A toy dinosaur needs a door over the battery bay in its belly, which a child can't open without a tool and whose screw stays with it; 100,000 are needed a year. Measured from the middle of the bay's flat mouth, x rearward and z out of the belly, the opening runs from x = -34.2 to 26.7 and right across the belly, about 35 mm wide at the mouth and bulging about 11 mm below it. At the rear, a slot from z = 0 to 1.5 lies behind a lip at x = 27.4 and ends at 30.3; at x = -29.3 an M2 insert, flush with the mouth, takes an M2 x 8 screw with a 4 mm head and a 4.4 x 0.5 mm retaining washer, and two AAA cells lie 0.75 mm inside the mouth.

The door has to continue the belly's curve, so it is a shallow tray, 2 mm thick with 1.8 mm end walls, injection moulded in ABS. One screw is enough if the other end hooks in: a tongue 8 mm wide and 1.2 mm thick reaches to x = 29.1, which is 1.7 mm behind the lip. Both end walls lean by 7 degrees, so that the door can swing shut.

The screw's head sits in a well at z = 5. Its thread then reaches 3 mm into the insert. Behind the seat a pocket, 5 mm across, lets the retaining washer rise 3.1 mm, just enough for the thread to come free while the washer holds the screw in the door. The floor between well and pocket is 1.3 mm thick.

Two ribs at x = -11 and 11 come up to the mouth. The cells can drop only 0.75 mm before they rest on them.

The model, in CadQuery:

```python
"""Battery door."""

import math
import cadquery as cq

DRAFT, SLIGHT = 1.0, 0.6  # on walls; on ribs, posts and holes
SHELL = 2.0  # wall of the animal
PLATE = 1.8  # end walls of the door
SINK = 1.5  # bodies run this far past the parting plane and are trimmed there
TALL = 34  # reaches through any half shell
WELL_BOSS = 7.8


def section(x, low, high, wide, below, above, sink):
    """Half outline across X: low to high in Y and wide in Z. below, above: 2 is an ellipse, 4 is nearly square."""
    k0, k1 = (8 / 3 * (2 ** (-1 / n) - 0.5) for n in (below, above))
    mid, half, rise = (low + high) / 2, (high - low) / 2, wide + sink
    lean = min(math.tan(math.radians(2 * DRAFT)) * rise, 0.1 * half)
    crown = (mid + (k1 - k0) * half / 2, wide)
    lower = [(low, -sink), (low + lean, k0 * rise - sink), (mid - k0 * half, wide), crown]
    upper = [crown, (mid + k1 * half, wide), (high - lean, k1 * rise - sink), (high, -sink)]
    arch = [cq.Edge.makeBezier([cq.Vector(x, y, z) for y, z in points]) for points in (lower, upper)]
    base = cq.Edge.makeLine(cq.Vector(x, high, -sink), cq.Vector(x, low, -sink))
    return cq.Wire.assembleEdges([*arch, base])


def evened(rows, count):
    """Rows at even steps on curves that pass through the given ones without overshooting."""
    steps = [math.hypot(b[0] - a[0], max(abs(v - u) for u, v in zip(a[1:4], b[1:4]))) for a, b in zip(rows, rows[1:])]
    rates = [[(v - u) / h for u, v in zip(a, b)] for a, b, h in zip(rows, rows[1:], steps)]
    slopes = [rates[0], *([2 * p * q / (p + q) if p * q > 0 else 0 for p, q in zip(a, b)] for a, b in zip(rates, rates[1:])), rates[-1]]
    out = []
    for i in range(count):
        s, k = i * sum(steps) / (count - 1), 0
        while k < len(steps) - 1 and s > steps[k]:
            s, k = s - steps[k], k + 1
        t, h = s / steps[k], steps[k]
        out.append([(1 + 2 * t) * (1 - t) ** 2 * a + t * (1 - t) ** 2 * h * p + t * t * (3 - 2 * t) * b + t * t * (t - 1) * h * q
                    for a, b, p, q in zip(rows[k], rows[k + 1], slopes[k], slopes[k + 1])])
    return out


# rows of (place, low, high, half width, fullness below, fullness above)
TRUNK = [(89, 121, 158, 16.8, 2.5, 2.8), (97, 111.5, 160, 18.6, 2.4, 2.8), (108, 102, 160.5, 20.4, 2.4, 2.7), (120, 96.5, 160.5, 22, 2.5, 2.6),
         (135, 88.5, 160, 22.8, 2.6, 2.5), (150, 81, 159, 21.4, 2.9, 2.5),
         (168, 75.5, 157.5, 20.2, 3.2, 2.6), (190, 72.5, 155, 20.2, 3.2, 2.7), (208, 75, 150, 20, 3.2, 2.7), (222, 82.5, 142, 18.6, 2.8, 2.7),
         (240, 85, 131.5, 16.4, 2.6, 2.6)]
BAY_AT, BAY_TILT = (179.5, 85), -7  # middle of the battery box's mouth
BAY_WALL = 1.3
DOOR_FRONT = -34
DOOR_REAR = 26.5
DOOR_SCREW = -29.3
DOOR_THREAD = 2
DOOR_HEAD = 4
RETAINER = 4.4
RETAINER_POCKET = 3.7
DOOR_TONGUE, DOOR_SEAT, DOOR_SWING = 2.6, 5, 7  # the door hooks in at the rear and swings shut

tilt = math.radians(BAY_TILT)
BAY_PLANE = cq.Plane(
    origin=(*BAY_AT, 0),
    xDir=(math.cos(tilt), math.sin(tilt), 0),
    normal=(math.sin(tilt), -math.cos(tilt), 0),
)  # its Z points out of the belly


def belly(grow=0.0):
    """Both sides of the trunk around the door, grown or shrunk all round, seen from the battery box's mouth."""
    rows = []
    for k, row in enumerate(TRUNK):
        a, b = TRUNK[max(k - 1, 0)], TRUNK[min(k + 1, len(TRUNK) - 1)]
        low, high, wide = (grow * math.hypot(1, (b[i] - a[i]) / (b[0] - a[0])) for i in (1, 2, 3))
        rows.append((row[0], row[1] - low, row[2] + high, row[3] + wide, row[4], row[5]))
    rows[0] = (rows[0][0] + 0.1 * grow, *rows[0][1:])
    rows[-1] = (rows[-1][0] - 0.1 * grow, *rows[-1][1:])
    solid = cq.Solid.makeLoft([section(*row, SINK - 0.17 * grow) for row in evened(rows, 20)])
    around = (
        cq.Workplane("XY")
        .box(DOOR_REAR - DOOR_FRONT + 6, TALL, 22.5, centered=False)
        .translate((DOOR_FRONT - 3, 0, -2.5))
    )
    half = cq.Workplane(obj=solid.moved(cq.Location(BAY_PLANE).inverse)).intersect(around)
    return half.mirror("XZ", union=True)


def prism(x0, x1, z0, draft):
    """A block right across the door, x0 to x1 at z0, narrowing by draft toward the top."""
    inset = (TALL - z0) * math.tan(math.radians(draft))
    return (
        cq.Workplane("XZ")
        .polyline([(x0, z0), (x1, z0), (x1 - inset, TALL), (x0 + inset, TALL)])
        .close()
        .extrude(TALL, both=True)
    )


def turned(profile):
    """A solid of revolution about the screw, from corners (radius, z)."""
    plane = cq.Plane(origin=(DOOR_SCREW, 0, 0), xDir=(0.6, 0.8, 0), normal=(0.8, -0.6, 0))
    return cq.Workplane(plane).polyline(profile).close().revolve(360, (0, 0, 0), (0, 1, 0))


def door_skin():
    hole, well = DOOR_THREAD / 2 + 0.2, DOOR_HEAD / 2 + 0.3
    tongue = (
        cq.Workplane("XY")
        .box(DOOR_TONGUE + 1, 8, BAY_WALL + 0.9, centered=(False, True, False))
        .translate((DOOR_REAR - 1, 0, -1))
    )
    screw = turned([(0, RETAINER_POCKET - 0.5), (hole, RETAINER_POCKET - 0.5), (hole, DOOR_SEAT), (well, DOOR_SEAT), (well + 0.4, TALL), (0, TALL)])
    return belly().intersect(prism(DOOR_FRONT, DOOR_REAR, -0.2, DOOR_SWING)).union(tongue).cut(screw)


def door_room():
    slope = math.tan(math.radians(SLIGHT))
    boss = turned([(0, -4), (WELL_BOSS / 2, -4), (WELL_BOSS / 2 + (TALL + 4) * slope, TALL), (0, TALL)])
    washer = RETAINER / 2 + 0.3
    pocket = turned([(0, -0.5), (washer + (RETAINER_POCKET + 0.5) * slope, -0.5), (washer, RETAINER_POCKET), (0, RETAINER_POCKET)])
    room = (
        belly(-SHELL)
        .intersect(prism(DOOR_FRONT + PLATE, DOOR_REAR - PLATE, -0.5, DOOR_SWING))
        .cut(boss)
        .union(pocket)  # the washer rises in here as the screw is undone
    )
    for x in (-11, 11):
        room = room.cut(prism(x - 0.55, x + 0.55, -4, -SLIGHT))  # they keep the cells in their bay
    return room


# Skin less room, trimmed at the parting plane
above = cq.Workplane("XY").box(200, 200, TALL, centered=(True, True, False))
result = door_skin().cut(door_room()).intersect(above)
```
